We need the backbone of a 70 mm pressure gauge. It takes in gas at 20.7 bar and carries the Bourdon tube, the movement and the case, so that a knock on the case doesn't shift the reading.

Origin: dial centre, on the inlet's axis; x points away from the inlet, z toward the dial.
- Valve body: Rp1/8 port, 8 mm of thread, its face at x = -45.
- Tube: flat oval 10 (along z) x 3, centred at x = -28, its open end at y = 2.5, leaving toward +y. From y = 4.5 it bends toward +x, at a radius of 25 to its centreline. It is soldered.
- Movement: plate underside at z = -1, reaching x = -19.5; M2 screws at (-9.7, ±3.3), entering 4 mm. Rivet heads 0.5 thick hang below it at (-15.5, ±5).
- Case: floor at z = -7, M2.5 screws at (-15.5, ±3.3), entering 4.2 mm. Its wall, at x = -34, has a window 14.4 x 14.7, with 2 mm corner radii, that should close round the part.

Everything hangs on one piece, so nothing that sets the reading depends on the case. I cut it from 14 mm square C360 brass bar, ordered with 2 mm corner radii because sharp corners would foul the window's. It fills the window with 0.2 to 0.35 mm of air a side and gives the case a flat seat without extra work.

The inlet end is turned to a taper R1/8 thread. A 4 mm bore runs in to x = -26.5, and a 2 mm port leads up to the tube's slot. The slot is 10.3 x 3.3 and 4.5 deep. That leaves 0.15 for solder all round the tube's straight end, up to y = 4.5. There the bend starts, and at the slot's mouth the gap is 0.02 on the inside of the bend and 0.27 on the outside. Gas pushes the tube out with 2.07 × 18.2 mm² = 38 N, spread over about 105 mm² of joint, or 0.4 MPa. The straight 2 mm alone, 47 mm², would carry it at 0.8 MPa.

Toward the dial's centre the bar is milled down to z = -1 as the movement's seat. From x = -20 to -12.5 it is 1 mm lower, to clear the rivet heads. The screw holes go right through, so taps and chips have a way out.

The model, in CadQuery:

```python
"""Socket."""

from math import radians, tan
import cadquery as cq

R18, PIPE_TAPER, PIPE_GAUGE_L = (9.73, 0.907), 1 / 16, 4  # taper R1/8 in an Rp1/8 port, of ISO 7-1
M2, M25 = (2, 0.4), (2.5, 0.45)  # the screws go in with thread locker
PAD_X = -15.5
CASE_SCREWS = [(PAD_X, 3.3), (PAD_X, -3.3)]
SQUARE, SQUARE_R, SOCKET_NECK = 14, 2, -43.3
SOCKET_TIP = -50.5
SOCKET_END = -6
STEP_X, SEAT_X, SEAT_Z, STEP_Z = -20, -12.5, -1, -2  # seat of the movement, and room for its rivet heads
SOCKET_BORE, SOCKET_BORE_END, PORT_D = 4, -26.5, 2
SLOT_Y, SOLDER_GAP = 2.5, 0.15  # the tube is soldered in with tin-silver
SOCKET_TAPER = [(R18[0] + PIPE_TAPER * (x - SOCKET_TIP - PIPE_GAUGE_L), x) for x in (SOCKET_TIP + 0.7, SOCKET_NECK)]
SOCKET_NOSE = [(R18[0] - 1.6, SOCKET_TIP), *SOCKET_TAPER, (R18[0] + 10, SOCKET_NECK + 3.2)]
TUBE_W = 3
TUBE_H = 10
TUBE_R = 25
TUBE_AT = (-3, 4.5)
SLOT_X = TUBE_AT[0] - TUBE_R
PLATE_SCREWS = [(-9.7, 3.3), (-9.7, -3.3)]


def point(d):
    """Length of a 118 degree drill point."""
    return d / 2 / tan(radians(59))


def half_section(outline):
    """The profile between a turned outline and the x axis."""
    points = [(outline[0][1], 0)] + [(x, d / 2) for d, x in outline]
    if outline[-1][0] > 0:
        points.append((outline[-1][1], 0))
    return cq.Workplane("XY").polyline(points).close()


nose = half_section(SOCKET_NOSE + [(SOCKET_NOSE[-1][0], SOCKET_END)]).revolve(360, (0, 0, 0), (1, 0, 0))
bore = half_section(
    [(SOCKET_BORE, SOCKET_TIP), (SOCKET_BORE, SOCKET_BORE_END), (0, SOCKET_BORE_END + point(SOCKET_BORE))]
).revolve(360, (0, 0, 0), (1, 0, 0))
step = (
    cq.Workplane("XZ")
    .polyline([(STEP_X, SQUARE), (STEP_X, STEP_Z), (SEAT_X, STEP_Z), (SEAT_X, SEAT_Z), (0, SEAT_Z), (0, SQUARE)])
    .close()
    .extrude(SQUARE, both=True)
)
# slot for the tube
slot = (
    cq.Workplane("XZ", origin=(SLOT_X, SLOT_Y, 0))
    .slot2D(TUBE_H + 2 * SOLDER_GAP, TUBE_W + 2 * SOLDER_GAP, 90)
    .extrude(-SQUARE)
)
port = cq.Workplane("XZ", origin=(SLOT_X, 0, 0)).circle(PORT_D / 2).extrude(-SLOT_Y)

socket = (
    cq.Workplane("YZ", origin=(SOCKET_TIP, 0, 0))
    .rect(SQUARE, SQUARE)
    .extrude(SOCKET_END - SOCKET_TIP)
    .edges("|X")
    .fillet(SQUARE_R)
    .intersect(nose)
    .cut(bore)
    .cut(step)
    .cut(slot)
    .cut(port)
)
plate_holes = cq.Workplane("XY").pushPoints(PLATE_SCREWS).circle(M2[0] / 2).extrude(-SQUARE)
case_holes = cq.Workplane("XY").pushPoints(CASE_SCREWS).circle(M25[0] / 2).extrude(-SQUARE)

result = socket.cut(plate_holes).cut(case_holes)
```
